- One of two short sides of a rectangular base frame that carries a slowly turning laboratory machine.
- Datum: the middle of the piece; x outward, y along it.
- It meets a cross member, 50 wide and 25 high, at each end. Their centre lines lie at y = ±130 and the frame's corners must close.
- A 3 mm steel pad is welded on top, across the frame's corner, and a pedestal foot stands on it. The foot's M5 threads are at (10, -80) and (-5, -68), with screws put in from below. A 5 mm dowel at (7, -95) locates the foot in the pad, whose hole is drilled and reamed from above after the frame is joined.
- A 6 mm cable harness comes down at (-18, -91), turns and runs along inside to the other end, where it turns again near (0, 105).
- A tray hangs below on M2 screws at (-22, ±30).
- Load: the whole machine, 11 to 12 kg, lifted by the frame.
- Incubator air at 37 °C, with condensation.
- 40 a year.

The harness has to run inside, so a closed tube does both jobs. I take 60 x 25 mm stainless 304 with a 2 mm wall; it resists condensation and leaves 21 mm of height inside.

The ends are mitre-sawn. The cross members are 50 wide and this tube is 60, so the cut runs back 50 mm over the tube's width. The outer edge is 310 long and the inner one 210.

The top wall has 5.5 mm holes for the foot's screws. Below each, a 12 mm hole in the floor lets the 8.5 mm screw head and its key in. Under the dowel I drill 8 mm, so the later 5 mm reamer runs out into air and cuts only the piece above.

The harness enters by a 9 mm hole. Two 20 mm hand holes in the floor, at (-14, -89) and (0, 105), give access where it turns. The tray's M2 threads go straight into the floor.

The model, in CadQuery:

```python
"""Side tube."""

import cadquery as cq

CLEAR = {2: 2.4, 2.5: 2.9, 3: 3.4, 4: 4.5, 5: 5.5}  # ISO 273 medium
BASE_L, BASE_W, BASE_H, BASE_WALL, BASE_R = 400, 310, 25, 2, 2.5
SIDE_TUBE_W, CROSS_TUBE_W = 60, 50
SIDE_TUBE_X = (BASE_L - SIDE_TUBE_W) / 2
SIDE_BOLTS = [(180, -80), (165, -68)]
SIDE_DOWEL = (177, -95)
DOWEL_RELIEF = 8  # drilled in the tubes before welding: the pad's drill and reamer run out into it, and nothing else passes a dowel's hole
HARNESS_AT, HARNESS_HOLE, BOLT_ACCESS = (152, -91), 9, 12
HAND_HOLES, HAND_HOLE_D = [(156, -89), (170, 105)], 20  # in the floor, where the harness turns
TRAY_SIDE_SCREWS = [(148, -30), (148, 30)]


def box_section(width, height, wall, r, length):
    """A straight length of box section along y."""
    outer = cq.Workplane("XY").box(width, length, height).edges("|Y").fillet(r)
    inner = cq.Workplane("XY").box(width - 2 * wall, length, height - 2 * wall)
    if r > wall:
        inner = inner.edges("|Y").fillet(r - wall)
    return outer.cut(inner)


def holes(z, points, d):
    """Plain holes through the tube wall that starts at z and goes up."""
    return (
        cq.Workplane("XY", origin=(0, 0, z))
        .pushPoints(points)
        .circle(d / 2)
        .extrude(BASE_WALL)
    )


own = lambda p: (p[0] - SIDE_TUBE_X, p[1])
w, long, short = SIDE_TUBE_W / 2, BASE_W / 2, BASE_W / 2 - CROSS_TUBE_W
top, floor = BASE_H / 2 - BASE_WALL, -BASE_H / 2
bolts = [own(p) for p in SIDE_BOLTS]

plan = (
    cq.Workplane("XY")
    .polyline([(w, -long), (w, long), (-w, short), (-w, -short)])
    .close()
    .extrude(BASE_H, both=True)
)

result = (
    box_section(SIDE_TUBE_W, BASE_H, BASE_WALL, BASE_R, BASE_W)
    .intersect(plan)
    .cut(holes(top, bolts, CLEAR[5]))
    .cut(holes(top, [own(SIDE_DOWEL)], DOWEL_RELIEF))
    .cut(holes(floor, bolts, BOLT_ACCESS))
    .cut(holes(floor, [own(p) for p in TRAY_SIDE_SCREWS], 2))
    .cut(holes(top, [own(HARNESS_AT)], HARNESS_HOLE))
    .cut(holes(floor, [own(p) for p in HAND_HOLES], HAND_HOLE_D))
)
```
